- Two of these mesh with each other, 1:1, on parallel shafts 108 mm apart, and carry the drive for a robot's tool axis.
- Shaft: 12 mm, with a 4 mm key, ending 11.7 mm from the datum; an M5 button-head screw and a 15 mm washer in its end hold the gear.
- Datum: the bearing's inner ring, 17 mm wide, on which the gear stands. The outer ring must stay free.
- Screw heads stand 3.2 mm high beside the bearing, 17.5 mm from the axis. Under one of the two gears, eight M6 cap heads also stand 6 mm above the datum, 43 mm from the axis.
- Room: 115 mm across, and 19.8 mm from the datum to the cover.
- Duty: 1,930 rpm; 6.2 N m at peak, reversing often.
- Runs in fluid grease.
- The shop cannot grind tooth flanks.
- 1,000 a year.

The distance sets the size, not the load. At a 54 mm radius, 6.2 N m is only 115 N on the teeth. Module 1.5 with 72 teeth gives exactly 108 mm between two equal gears.

With no flank grinding, hardening after cutting would leave distorted teeth. I use 42CrMo4, tempered first and finish-hobbed after, which is ample for this load. The face is 10 mm wide.

A 17 mm boss stands on the inner ring alone. The toothed disc starts 7 mm up, clear of the screw heads. On the other side an 18 mm recess takes the washer and the M5 head, so nothing stands beyond the gear's 17 mm and the cover stays clear.

Six 24 mm holes on a 62 mm circle take out about 210 g, which matters in a drive that keeps reversing. They leave a 9 mm rim under the teeth.

The model, in build123d:

```python
"""Tilt gear."""

import math
from collections import namedtuple
from functools import cache
from build123d import *

Cut = namedtuple("Cut", "kind way spots size depth inner turn lead", defaults=[0, 0, 1])
Turned = namedtuple("Turned", "outside inside grooves", defaults=[(), ()])  # (diameter, z) points; grooves are (diameter, z, width)
Gear = namedtuple("Gear", "module teeth start width bore")
WAYS = {"+X": (1, 0, 0), "-X": (-1, 0, 0), "+Y": (0, 1, 0), "-Y": (0, -1, 0), "+Z": (0, 0, 1), "-Z": (0, 0, -1)}


def spread(axis, centre, offsets):
    """Points round a centre, in the plane square to the axis X, Y or Z."""
    x, y, z = centre
    return [{"X": (x, y + a, z + b), "Y": (x + a, y, z + b), "Z": (x + a, y + b, z)}[axis] for a, b in offsets]


def polar(radius, angle):
    return radius * math.cos(math.radians(angle)), radius * math.sin(math.radians(angle))


def ring(axis, centre, circle, count, start=None):
    start = 180 / count if start is None else start
    return spread(axis, centre, [polar(circle / 2, start + 360 * k / count) for k in range(count)])


def steps(start, *lengths, edge=0.5):
    """The (diameter, z) outline of steps (diameter, up to z) with chamfered edges; a negative edge makes it a bore."""
    points, outer = [], lambda a, b: (a - b) / edge > 2.5
    for k, (d, end) in enumerate(lengths):
        points += [(d - 2 * edge, start), (d, start + abs(edge))] if k == 0 or outer(d, lengths[k - 1][0]) else [(d, start)]
        points += [(d, end - abs(edge)), (d - 2 * edge, end)] if k == len(lengths) - 1 or outer(d, lengths[k + 1][0]) else [(d, end)]
        start = end
    return points


def tip_d(gear):
    return gear.module * (gear.teeth + 2)


def rimmed(gear, *hub):
    """A gear blank's outline: the rim that takes the teeth, and the steps of its hub."""
    top = gear.start + gear.width
    return [(tip_d(gear), gear.start), (tip_d(gear), top)] + ([(hub[0][0], top)] + steps(top, *hub)[2:] if hub else [])


PITCH = {3: 0.5, 4: 0.7, 5: 0.8, 6: 1, 8: 1.25, 10: 1.5, 12: 1.75, 16: 2}  # ISO 261
KEYS = {12: (4, 1.5), 14: (5, 2), 19: (6, 2.5), 20: (4, 1.5), 22: (6, 2.5), 24: (8, 3), 30: (4, 1.5), 85: (10, 3)}  # shaft: key width, height over it
KEY_PLAY = 0.3
BEARINGS = {6001: (12, 17.1, 28, 8), 6004: (20, 27, 42, 12), 6804: (20, 23.8, 32, 7), 6806: (30, 33.8, 42, 7),
            6817: (85, 93, 110, 13), 6901: (12, 15.8, 24, 6)}  # bore, inner ring, outside, width
LEAD_IN = 0.6
BACKLASH = 0.03
PRESS = 0.02
PRESSURE_ANGLE = 20
RING_PRESS = 0.01
J1_WHEEL, J1_PINION = Gear(2, 100, 0, 20, 85), Gear(2, 28, 0, 21, 24)
J3_WHEEL, J3_PINION = Gear(1.5, 92, 0, 16, 22), Gear(1.5, 31, 0, 17, 19)
J4_WHEEL, J5_WHEEL, J6_WHEEL = (Gear(1.5, 54, 0, 10, bore) for bore in (30, 20, 12))
WRIST_PINION, TILT_GEAR = Gear(1.5, 26, 0, 10, 14), Gear(1.5, 72, 7, 10, 12)
SHORT_PINION, LONG_PINION, PINION_HUB = 26, 46, 26
WAVE_SPRING = (26, 31.5, 1.5)  # inside, outside, fitted height
FLOAT_DEPTH = BEARINGS[6804][3] + WAVE_SPRING[2]
WEB_HOLES = {"Tilt gear": (24, 62), "J3 wheel": (25, 88)}  # six of this diameter, on this circle
BLANKS = {
    "J1 wheel": Turned(rimmed(J1_WHEEL, (91, 25)), steps(0, (85, 25), edge=-0.5)),  # the keyway cuts right through its collar
    "J1 pinion": Turned(rimmed(J1_PINION, (42, 50)), steps(0, (24, 50), edge=-0.5)),
    "J3 wheel": Turned(rimmed(J3_WHEEL, (40, 32)), steps(0, (22, 32), edge=-0.5)),
    "J3 pinion": Turned(rimmed(J3_PINION, (36, 32)), steps(0, (19, 32), edge=-0.5)),
    "J4 wheel": Turned(rimmed(J4_WHEEL, (41, 19), (33.5, 20)), steps(0, (32.01, FLOAT_DEPTH), (30 - PRESS, 20), edge=-0.3)),
    "J5 wheel": Turned(rimmed(J5_WHEEL, (32, 19), (23.6, 20)), steps(0, (24 - RING_PRESS, 6), (20 - PRESS, 20), edge=-0.3)),
    "J6 wheel": Turned(rimmed(J6_WHEEL, (24, 15), (15, 16)), steps(0, (12 - PRESS, 16), edge=-0.3)),
    "J4 pinion": Turned(rimmed(WRIST_PINION, (PINION_HUB, LONG_PINION)), steps(0, (14, LONG_PINION), edge=-0.5)),
    "Wrist pinion": Turned(rimmed(WRIST_PINION, (PINION_HUB, SHORT_PINION)), steps(0, (14, SHORT_PINION), edge=-0.5)),
    "Tilt gear": Turned([(17, 0), (17, 1), (22, 1), (22, 7), *rimmed(TILT_GEAR)], steps(0, (12, 12), (18, 17), edge=-0.3)),
}
SET_SCREWS = {"J1 pinion": (6, 38, 42), "J3 wheel": (6, 24, 40), "J3 pinion": (6, 25, 36), "J4 pinion": (4, 36, PINION_HUB), "Wrist pinion": (4, 17, PINION_HUB)}  # thread, z, hub


def facing(way, origin=(0, 0, 0)):
    """The plane through origin that looks that way."""
    return Plane(origin, x_dir=(0, 1, 0) if way[1] == "X" else (1, 0, 0), z_dir=WAYS[way])


def outline(points, plane=Plane.XY, inset=0):
    """A closed outline through (x, y) or (x, y, corner radius)."""
    with BuildSketch(plane) as sketch:
        with BuildLine():
            Polyline(*[p[:2] for p in points], close=True)
        make_face()
        for x, y, radius in (p for p in points if len(p) > 2):
            fillet(sketch.vertices().sort_by_distance((x, y, 0))[0], radius)
        if inset:
            offset(amount=-inset, kind=Kind.INTERSECTION)
    return sketch.sketch


def patch(size, plane=Plane.XY):
    """A circle of that diameter, or a rectangle (width, height, corner radius)."""
    with BuildSketch(plane) as sketch:
        if not isinstance(size, tuple):
            Circle(size / 2)
        elif size[2] == min(size[:2]) / 2:
            SlotOverall(max(size[:2]), min(size[:2]), rotation=0 if size[0] > size[1] else 90)
        else:
            RectangleRounded(*size)
    return sketch.sketch


def spin(points, axis="Z", centre=(0, 0, 0), mode=Mode.ADD):
    """Revolves (radius, along) points about an axis through centre."""
    along, across = Vector(WAYS["+" + axis]), Vector((0, 1, 0) if axis == "X" else (1, 0, 0))
    revolve(outline(points, Plane(centre, x_dir=across, z_dir=across.cross(along))), Axis(centre, along), mode=mode)


def rod(d, start, end, axis="Z", centre=(0, 0, 0), mode=Mode.ADD):
    extrude(patch(d, facing("+" + axis, centre).offset(start)), end - start, dir=WAYS["+" + axis], mode=mode)


def tap_drill(thread):
    return round(thread - PITCH[thread] + 0.001, 1)


def drilled_depth(cut):
    return {"tap": cut.inner or cut.depth + 3 * PITCH.get(cut.size, 0), "ream": cut.depth + 1}.get(cut.kind, cut.depth)


def cutter(cut):
    """What one such feature takes away, about the origin, open toward +z."""
    with BuildPart() as tool:
        r = 0 if isinstance(cut.size, tuple) else cut.size / 2
        if cut.kind in ("drill", "tap", "ream"):
            pilot, deep = {"tap": tap_drill(cut.size) / 2 if cut.kind == "tap" else 0, "ream": r - 0.125}.get(cut.kind, r), drilled_depth(cut)
            spin([(0, 0), (pilot, 0), (pilot, -deep), (0, -deep - 0.6 * pilot)])
            rod(cut.size, -cut.depth, 0)
        elif cut.kind in ("seat", "trench"):
            boss, lead = cut.inner / 2 * (cut.kind == "trench"), cut.lead * LEAD_IN
            spin([(boss, 0), (r, 0), (r, cut.depth - lead), (r + lead, cut.depth), (boss, cut.depth)])
        elif cut.kind == "chamfer":
            spin([(0, -LEAD_IN), (r, -LEAD_IN), (r + 2 * LEAD_IN, LEAD_IN), (0, LEAD_IN)])
        elif cut.kind == "spigot":
            spin([(cut.inner / 2, 0), (r, 0), (r, cut.depth), (cut.inner / 2 - LEAD_IN, cut.depth), (cut.inner / 2, cut.depth - LEAD_IN)])
        elif cut.kind == "back":
            spin([(cut.inner / 2, 0), (r, 0), (r, -cut.depth), (cut.inner / 2, -cut.depth)])
        else:
            rod(cut.size, 0, cut.depth)
    return tool.part


def machine(cuts):
    tools = {name: cutter(cut) for name, cut in cuts.items()}
    if cuts:
        add([facing(cut.way, spot).location * Rot(0, 0, cut.turn) * tools[name] for name, cut in cuts.items() for spot in cut.spots], mode=Mode.SUBTRACT)


def keyway(shaft, start, end):
    width, over = KEYS[shaft]
    with Locations((0, 0, start)):
        Box(shaft / 2 + over + KEY_PLAY, width + 0.02, end - start, align=(Align.MIN, Align.CENTER, Align.MIN), mode=Mode.SUBTRACT)


def involute(angle):
    return math.tan(angle) - angle


@cache
def toothed(gear):
    """The outline of the involute teeth; a tooth stands on +x."""
    pitch_r = gear.module * gear.teeth / 2
    base_r, root_r, tip_r = pitch_r * math.cos(math.radians(PRESSURE_ANGLE)), pitch_r - 1.25 * gear.module, tip_d(gear) / 2

    def half_tooth(r):
        return math.degrees(math.pi / 2 / gear.teeth - BACKLASH / 2 / pitch_r - involute(math.acos(min(base_r / r, 1))) + involute(math.radians(PRESSURE_ANGLE)))

    radii, pitch, edges = [root_r + (tip_r - root_r) * k / 5 for k in range(6)], 360 / gear.teeth, []
    for k in range(gear.teeth):
        rising, falling = ([polar(r, k * pitch + side * half_tooth(r)) for r in radii] for side in (-1, 1))
        edges += [Edge.make_spline([Vector(p) for p in rising]), Edge.make_three_point_arc(rising[-1], polar(tip_r, k * pitch), falling[-1]),
                  Edge.make_spline([Vector(p) for p in falling[::-1]]),
                  Edge.make_three_point_arc(falling[0], polar(root_r, (k + 0.5) * pitch), polar(root_r, (k + 1) * pitch - half_tooth(root_r)))]
    return Face(Wire(edges))


def set_screw_cut(thread, z, hub, shaft):
    """Opposite the keyway, through the hub's wall."""
    return {"set screw": Cut("tap", "-X", [(-hub / 2, 0, z)], thread, (hub - shaft) / 2 + 3, (hub - shaft) / 2 + 5)}


def gear_cuts(name, gear):
    cuts = set_screw_cut(*SET_SCREWS[name], gear.bore) if name in SET_SCREWS else {}
    if name in WEB_HOLES:
        d, circle = WEB_HOLES[name]
        cuts["web holes"] = Cut("drill", "+Z", ring("Z", (0, 0, gear.start + gear.width), circle, 6), d, gear.width + 0.5)
    return cuts


name = "Tilt gear"
gear = TILT_GEAR

blank = BLANKS[name]
start, end = blank.outside[0][1], blank.outside[-1][1]
with BuildPart() as wheel:
    extrude(Pos(0, 0, gear.start) * toothed(gear), gear.width, dir=(0, 0, 1))
    spin([(0, start), *[(min(d, tip_d(gear) - 6 * gear.module) / 2, z) for d, z in blank.outside], (0, end)])
    spin([(0, start), *[(d / 2, z) for d, z in blank.inside], (0, end)], mode=Mode.SUBTRACT)
    keyway(gear.bore, start, end)
    machine(gear_cuts(name, gear))

result = wheel.part
```
